A radio receiver's T antenna has to lie across a quadcopter's nose, low down and clear of the boards, where every crash will reach it. Its hub is 5.5 mm across. Two bought posts, 5 mm in diameter and 20 mm long, cross the nose between two flat guards. Taking x aft of the craft's centre and height above the top face of its bottom plate, they are at (-79.5, 6) and (-69, 1) mm. The antenna's arms run out beneath the guards, whose lower edge between the posts lies 3.7 mm straight below the line through the posts' centres. The holder goes on endways before the second guard closes the gap, and nothing may rattle afterwards. Some 300 are wanted each year.

Nothing rigid would last here or stretch over the hub, so I choose TPU, injection moulded, with a slide at each end to form the bores.

A sleeve of 7.8 mm runs the full length of the front post. Its bore is 5.2 mm at the mouths and 4.8 mm in the middle, so it starts easily and then grips. Two cheeks, 3.6 mm wide, reach back to the other post and stop the holder turning. Between them the second post stays bare, which saves material and leaves less to push on.

The holder is 20.2 mm long in a 20 mm gap; the guards squeeze it by 0.1 mm a side and it can't rattle. Under the posts each cheek carries a 9 mm loop with a 5.2 mm bore, which stretches over the 5.5 mm hub and holds it without a clip.

CAD program (build123d, mm):

```python
"""T-antenna holder. A sleeve on the nose standoff, and two cheeks that reach to the low standoff and carry the T antenna's loops.
Drawn on its side: x is the craft's, y is the height above the top face of the bottom plate, and z runs along the standoffs from the holder's right end."""

import math
from build123d import *

BUMPER_T = 4  # thickness of each guard
CAGE_W = 28  # over both guards
CAMERA_W = CAGE_W - 2 * BUMPER_T  # the gap between the guards
LOW_TIE = (-69, 1)
NOSE_TIE = (-79.5, 6)
POST_D = 5
SQUEEZE = 0.1  # of a soft face against a plate
GRIP_BORE, GRIP_MOUTH = POST_D - 0.2, POST_D + 0.2  # a bore on a standoff narrows from its lead-in to its grip
SLEEVE_D = 7.8
SLEEVE_L = CAMERA_W + 2 * SQUEEZE
CHEEK_W = 3.6
LOOP, LOOP_D, LOOP_BORE = (-74.5, -3.5), 9, 5.2  # stretches over the 5.5 hub of a T antenna


def polar(centre, radius, angle):
    return centre[0] + radius * math.cos(math.radians(angle)), centre[1] + radius * math.sin(math.radians(angle))


def tapered_bore(at, z0, d0, z1, d1):
    """What a core pin leaves, from z0 up to z1."""
    return Solid.make_cone(d0 / 2, d1 / 2, z1 - z0, Plane((*at[:2], z0)))


def sleeve_bores():
    """The nose standoff's bore grips in its middle."""
    return [tapered_bore(NOSE_TIE, 0, GRIP_MOUTH, SLEEVE_L / 2, GRIP_BORE), tapered_bore(NOSE_TIE, SLEEVE_L / 2, GRIP_BORE, SLEEVE_L, GRIP_MOUTH)]


with BuildPart() as holder:
    with BuildSketch(Plane.XY, Plane.XY.offset(SLEEVE_L - CHEEK_W)):
        with Locations(NOSE_TIE, LOW_TIE):
            Circle(SLEEVE_D / 2)
        with Locations(LOOP):
            Circle(LOOP_D / 2)
        Polygon(NOSE_TIE, polar(LOOP, LOOP_D / 2, 185), polar(LOOP, LOOP_D / 2, -10), LOW_TIE, align=None)
    extrude(amount=CHEEK_W)
    with BuildSketch():
        with Locations(NOSE_TIE):
            Circle(SLEEVE_D / 2)
    extrude(amount=SLEEVE_L)
    add(sleeve_bores(), mode=Mode.SUBTRACT)
    add([tapered_bore(LOW_TIE, 0, GRIP_MOUTH, CHEEK_W, GRIP_BORE), tapered_bore(LOW_TIE, SLEEVE_L - CHEEK_W, GRIP_BORE, SLEEVE_L, GRIP_MOUTH)], mode=Mode.SUBTRACT)
    with Locations(LOOP):
        Hole(LOOP_BORE / 2)

result = holder.part
```
